Please design the member that ties the two top rails of a patrol robot's frame together. The rails are 40 mm square steel tubes, parallel, with their inner faces 220 mm apart. The member lies square between them, flush with them above and below.

Equipment sits on its top face, held by two upright M8 bolts, 50 mm to each side of the middle. Each bolt runs in a steel sleeve, 14 mm outside and 40 mm long, that ends flush with the top and bottom faces. The sleeves become a fixed part of the frame.

Worst load: a push on the robot's head. If this one member takes it all, one bolt pulls up with 1,640 N and the other presses down as hard. The robot works outdoors in rain. We need 300 a year, five for each robot.

The member has to match rails 40 mm high, so I use the same sort of stock: 40 x 40 x 2 square tube in S235, sawn square to 220 mm. It welds readily to the rails and is coated with the whole frame afterwards.

The two opposed bolt loads give end reactions of 1,640 x 100 / 220 = 745 N. At a bolt, 60 mm from the rail, that bends the tube with 44,700 N mm. With the holes taken out of both walls, about 2,430 mm³ of section modulus remains, so the stress is 18 MPa.

A 2 mm wall would cave in under a tightened M8 bolt; the sleeves carry that clamp. Their holes are 14.2 mm, 0.2 over the sleeve, and go through both walls. Each has a 1.5 mm chamfer outside, so that the weld round the sleeve can be dressed flush and the equipment lies flat. The piece is symmetrical, so it fits end for end and either face up.

The model, in build123d:

```python
"""Cross member."""

from functools import cache
from build123d import *

SIDES = (1, -1)
CRUSH = {8: (14, 2.5), 10: (16, 2.5)}  # tubes welded in where bolts pass through box sections: diameter, wall
WELD_CHAMFER = 1.5  # round the crush tubes, whose welds are dressed flush
TUBE, TUBE_WALL, TUBE_R = 40, 2, 3
RAIL_X = 130
CROSS_BOLT_X = 50


def drill(places, d, depth=24):
    """Holes in the part that is being built, along each place's z and reaching as far in as out."""
    with Locations(*places):
        Cylinder(d / 2, depth, mode=Mode.SUBTRACT)


DOWN = (Align.CENTER, Align.CENTER, Align.MAX)


def box_tube(length, holes=(), size=TUBE):
    """Square tube along x about its middle; holes: (x, diameter, "y" or "z") go through both walls, the upright ones with weld chamfers."""
    with BuildPart() as tube:
        with BuildSketch(Plane.YZ):
            RectangleRounded(size, size, TUBE_R)
            RectangleRounded(size - 2 * TUBE_WALL, size - 2 * TUBE_WALL, TUBE_R - TUBE_WALL, mode=Mode.SUBTRACT)
        extrude(amount=length / 2, both=True)
        for x, d, way in holes:
            drill([Pos(x, 0, 0) * Rot(90 * (way == "y"), 0, 0)], d, 2 * size)
            if way == "z":
                with Locations(Pos(x, 0, size / 2), Pos(x, 0, -size / 2) * Rot(180, 0, 0)):
                    Cone(d / 2, d / 2 + WELD_CHAMFER, WELD_CHAMFER, align=DOWN, mode=Mode.SUBTRACT)
    return tube.part


@cache
def make_cross_member():
    return box_tube(2 * RAIL_X - TUBE, [(s * CROSS_BOLT_X, CRUSH[8][0] + 0.2, "z") for s in SIDES])


result = make_cross_member()
```
